An upturned milk pitcher, 80 mm across its mouth and 110 deep, is held over a fixed nozzle in a coffee kiosk and rinsed from inside. This piece closes the nozzle's stem and forms the jets.

Needs:
- The stem is 304 stainless, 22.2 mm in diameter, with a spigot 14 mm in diameter and 8 high on top and an 8.5 mm bore.
- The pump delivers 4 litres a minute and switches off at 3 bar, so the jets must pass the full flow well below that.
- The jets must reach the pitcher's bottom.
- The joint stays tight for good and leaves no gap for milk.
- Production: 60 a year.

I start with the jets. Four holes of 1.5 mm have 7.1 mm² together, so 4 litres a minute leave at 67 / 7.1 = 9.4 m/s. That takes about 1 bar with the losses of a drilled hole, a third of the pump's limit, and such a jet would rise metres, so it washes a bottom 110 mm up. The four stand on a 7 mm circle and rise side by side, so they strike the bottom within 8.5 mm and spread the water hardly better than one 3 mm hole of the same area would. It spreads from there over the bottom and runs down the wall. I take four small holes because a top of 5 mm guides them for 3.3 diameters, and the large one for only 1.7.

The cap is turned from 304 bar, the stem's own material, so that it can be welded on without a thread or seal where milk would hide. Its outside is the stem's 22.2 mm, for a flush joint. The 14.1 mm bore slips over the spigot and is 15 mm deep, which leaves a 7 mm chamber above it to feed all four jets alike.

The top is 5 mm thick, so each jet is guided for more than three diameters and leaves straight. The upper edge is bevelled.

CAD program (CadQuery, mm):

```python
"""Nozzle cap. Four jets wash the upturned pitcher."""

import cadquery as cq

NOZZLE = 22.2
NOZZLE_CAP, JET, JET_CIRCLE = 20, 1.5, 7

cap = (
    cq.Workplane("XZ")
    .polyline([
        (14.1 / 2, 0.4),
        (14.1 / 2 + 0.4, 0),
        (NOZZLE / 2, 0),
        (NOZZLE / 2, NOZZLE_CAP - 8),
        ((NOZZLE - 3) / 2, NOZZLE_CAP - 3.5),
        ((NOZZLE - 9) / 2, NOZZLE_CAP),
        (0, NOZZLE_CAP),
        (0, NOZZLE_CAP - 5),
        (14.1 / 2, NOZZLE_CAP - 5),
    ])
    .close()
    .revolve(360, (0, 0, 0), (0, 1, 0))
    .faces(">Z")
    .workplane(origin=(0, 0, NOZZLE_CAP))
    .polarArray(JET_CIRCLE / 2, 0, 360, 4)
    .hole(JET)
)

result = cap
```
